- Turns the ball of a kettle's drain valve from a lever above it.
- Datum: the ball's centre; heights run upward.
- Ball: 24 mm across; a 3 mm slot with its floor at 9.2 mm, lying along the flow when shut.
- Body: a 7 mm hole with its inner mouth at 14.2 mm. Under it lies a soft washer, 9 mm across and 0.8 mm thick. The stem must not be able to come out upward.
- Seals: a 5 × 1 mm O-ring in the plain hole between 15.2 and 17.1 mm; a packing from 17.1 to 18.3 mm.
- Lever: 3 mm thick, underside at 25.3 mm. Its hole is 6.2 mm, 4.2 across two flats, which lie across the flow when shut. An M6 lock nut, at most 7 mm high, holds it.
- Goes in through the body's side mouth, 26.9 mm across.
- Torque 2.1 N m, 3.2 at worst; hot brew; 10,000 a year.

Since it must not blow out, the stem goes in from inside and bears on the washer with a 9 mm collar. That limits its length: 26.3 mm from tang to top, through a 26.9 mm mouth. The narrow tang and the chamfered thread end let its corners pass.

It is turned from cold-drawn 316, with a 6.94 mm shank in the 7 mm hole. A groove 5.3 mm across squeezes the O-ring by 15 percent. Small leads at the shank's top spare the packing on assembly.

The tang is 2.9 mm thick, which leaves 0.1 mm of play in the slot. Above the shank are an M6 thread and two flats, 4 mm apart, milled a quarter turn from the tang. The lever rests on the shoulder below them.

The tang and the 4 mm flats are the weak sections. At 3.2 N m each sees up to about 160 MPa in shear, more than annealed 316 takes without yielding. Annealed bar yields at about 120 MPa in shear, so the stem is turned from cold-drawn 316 that yields at 400 MPa or more in tension, about 230 in shear. The order for the bar must state that yield, since 316 is also sold annealed. Tight valves need a torque test.

The model, in CadQuery:

```python
"""Stem, turned from cold-drawn 316 that yields at 400 MPa or more."""

import cadquery as cq

SLOT_W = 3
TANG_PLAY = 0.1
THREAD_LEAD = 0.7
STEM_HOLE, STEM_PLAY, STEM_COLLAR_D, TANG_Z, STEM_COLLAR_Z = 7, 0.06, 9, 9.5, 12.2
ROOF_Z = 14.2
THRUST_T = 0.8
GROOVE_D = 5.3
GROOVE_Z = 15.2
GROOVE_W = 1.3
STEM_LEAD = (0.15, 0.5)
STEM_THREAD = 6
STEM_FLATS = 4
STEM_TOP = 35.8
LEVER_Z = 25.3
STEM_D = STEM_HOLE - STEM_PLAY

r, collar_top = STEM_THREAD / 2, ROOF_Z - THRUST_T
stem = (
    cq.Workplane("XZ")
    .polyline([(0, TANG_Z), (STEM_COLLAR_D / 2, TANG_Z), (STEM_COLLAR_D / 2, collar_top), (STEM_D / 2, collar_top),
               (STEM_D / 2, LEVER_Z - STEM_LEAD[1]), (STEM_D / 2 - STEM_LEAD[0], LEVER_Z), (r, LEVER_Z),
               (r, STEM_TOP - THREAD_LEAD), (r - THREAD_LEAD, STEM_TOP), (0, STEM_TOP)])
    .close()
    .revolve(360, (0, 0, 0), (0, 1, 0))
)
groove = (
    cq.Workplane("XY", origin=(0, 0, GROOVE_Z))
    .circle(STEM_COLLAR_D / 2)
    .circle(GROOVE_D / 2)
    .extrude(GROOVE_W)
)
tang = (
    cq.Workplane("XY", origin=(0, 0, TANG_Z))
    .rarray(SLOT_W - TANG_PLAY + STEM_D, 1, 2, 1)
    .rect(STEM_D, 2 * STEM_D)
    .extrude(STEM_COLLAR_Z - TANG_Z)
)
# flats for the lever
flats = (
    cq.Workplane("XY", origin=(0, 0, LEVER_Z))
    .rarray(1, STEM_FLATS + STEM_D, 1, 2)
    .rect(2 * STEM_D, STEM_D)
    .extrude(STEM_TOP)
)

result = stem.cut(groove).cut(tang).cut(flats)
```
